On a guide robot's sprung wheel arm, this part holds the wheel motor's fixed axle down on the arm's level steel web, whose top is the datum, and carries the foot of the suspension spring. The axle is 17 mm thick with level flats 14 mm apart, its lower flat lies on the web, and it reaches from 25 mm outboard to 17 mm inboard of the arm's centreline; the web, 3 mm thick, has an 8.4 mm hole 19 mm ahead of the axle and another 19 mm behind it, a steel cap 9.5 mm thick with 9 mm holes in line backs it from below, so that the screws' heads don't bend it, and the spring, 32 mm across, stands 28.4 mm above the web, around a centring cone with a 6.6 mm hole. The motor twists the axle with up to 15 N m, a kerb can load the tyre with 620 N at 57 mm outboard of the centreline, the opening in the chassis above is 84 mm long, and 200 are needed a year.

The axle must not turn or rock, so I clamp its flats instead of trusting a close fit. The block is sawn from 50.8 x 25.4 mm flat bar in 6061-T6, 64 mm long. One milling set-up cuts the slot and all three threads, which keeps them square to each other.

The slot is 17.1 mm wide but only 11 mm deep for flats 14 mm apart. The block therefore stays 3 mm clear of the web, and the screws' whole force goes into the axle. Two M8 threads sit 19 mm from the middle. At 12 N m each screw pulls 12 / (0.2 × 0.008) = 7.5 kN. Together, 15 kN acting at half the flat's width, 4.8 mm, hold 72 N m against the motor's 15.

Above the axle 14.4 mm of metal remain. That gives the M6 thread for the spring's centring cone its depth and the spring a flat foot.

The model, in OpenSCAD:

```openscad
// Axle block. Its underside is z = 0, 3 mm above the top of the web; x = 0 is the arm's centreline and y = 0 the axle. ARM_TOP and AXLE_BLOCK_Z are heights above the floor.

$fn = 96;

WHEEL_D = 170;
AXLE_D = 17;
AXLE_FLATS = 14;
AXLE_BLOCK = [50.8, 64, 25.4];
AXLE_BLOCK_Z = 81;
AXLE_CAP_Y = 19;
ARM_TOP = WHEEL_D / 2 - AXLE_FLATS / 2;
eps = 0.01;

// Through holes, as cutters.
module holes(points, diameter, reach = 30) {
    for (point = points)
        translate([point[0], point[1], -reach])
            cylinder(d = diameter, h = 2 * reach);
}

AXLE_SLOT = [AXLE_D + 0.1, ARM_TOP + AXLE_FLATS - AXLE_BLOCK_Z];  // shallower than the axle, so that block and arm squeeze its flats
AXLE_CAP_HOLES = [[0, AXLE_CAP_Y], [0, -AXLE_CAP_Y]];

module block() {
    difference() {
        translate([-AXLE_BLOCK[0] / 2, -AXLE_BLOCK[1] / 2, 0])
            cube(AXLE_BLOCK);
        translate([-AXLE_BLOCK[0] / 2 - eps, -AXLE_SLOT[0] / 2, -eps])
            cube([AXLE_BLOCK[0] + 2 * eps, AXLE_SLOT[0], AXLE_SLOT[1] + eps]);
        holes(AXLE_CAP_HOLES, 8);
        holes([[0, 0]], 6);
    }
}

block();
```
